- Forty-two magnets are glued inside a motor's steel ring with alternating poles. Until the glue sets they pull each other out of place. This part spaces them and stays in.
- Datum: a ledge in the ring, z = 0, reaching from 142 to 144 mm diameter. The ring's bore above it is 144 mm.
- Magnets: 9 mm wide, 2.5 mm thick, 25 mm high, evenly spaced, lower ends at z = 2. Their inner faces lie on a 139 mm circle.
- The stator stands still inside, 138 mm across.
- The magnets are pushed in from above, by hand.
- Rotor speed 2,450 rpm; the part is glued to the ring. Warm coils are close by, in air of -20 to 50 °C and spray.
- Output: 8,000 motors a year.

A comb does this: a thin base ring with 42 gaps between upright teeth. It must not short the magnets' field and it has many equal small features, so it is moulded in PBT-GF30, which keeps its size when damp and warm.

The base is 2 mm high and sets the magnets' height. The teeth rise 6 mm more, enough to space the lower ends; the magnets' upper parts are left free. Each gap is 9.1 mm wide at the base and opens by 0.7 degrees a side, which frees the mould and guides the magnet in. That leaves teeth about 1.5 mm wide.

Outside it measures 143.9 mm, a loose fit in the ring. The bore is 139.6 mm, so the comb stays 0.3 mm behind the magnets' faces and 0.8 mm from the stator.

Two flats, 0.5 mm deep, take the gates, so their scars can't touch the ring.

The part in FreeCAD (millimetres):

```python
"""Magnet cage. It lies on the ring's lip; the magnets stand on its base, between its teeth."""

import math

import FreeCAD as App
import Part
from FreeCAD import Vector

POLES = 42
MAGNET_W = 9
RING_BORE = 144
CAGE_BASE, CAGE_H, CAGE_BORE, CAGE_PLAY = 2, 8, 139.6, 0.1  # the comb that spaces the magnets
CAGE_FLAT = 0.5


def rectangle(x, length, width, z):
    """A rectangular wire at height z, centred on (x, 0)."""
    a, b = length / 2, width / 2
    return Part.makePolygon([
        Vector(x - a, -b, z),
        Vector(x + a, -b, z),
        Vector(x + a, b, z),
        Vector(x - a, b, z),
        Vector(x - a, -b, z),
    ])


inner, outer = CAGE_BORE / 2, (RING_BORE - CAGE_PLAY) / 2
cage = Part.makeCone(outer, outer - 0.1, CAGE_H).cut(Part.makeCone(inner, inner + 0.1, CAGE_H))

flat = outer - CAGE_FLAT
profile = Part.makePolygon([
    Vector(-flat, RING_BORE, 0),
    Vector(flat, RING_BORE, 0),
    Vector(flat - 0.1, RING_BORE, CAGE_H),
    Vector(0.1 - flat, RING_BORE, CAGE_H),
    Vector(-flat, RING_BORE, 0),
])
cage = cage.common(Part.Face(profile).extrude(Vector(0, -2 * RING_BORE, 0)))

middle = (inner + outer) / 2
grow = 2 * (CAGE_H - CAGE_BASE) * math.tan(math.radians(0.7))
pocket = Part.makeLoft([
    rectangle(middle, 4, MAGNET_W + CAGE_PLAY, CAGE_BASE),
    rectangle(middle, 4 + grow, MAGNET_W + CAGE_PLAY + grow, CAGE_H),
], True, True)
cage = cage.cut([
    pocket.rotated(Vector(0, 0, 0), Vector(0, 0, 1), i * 360 / POLES) for i in range(POLES)
])

result = cage
Part.show(result)
```
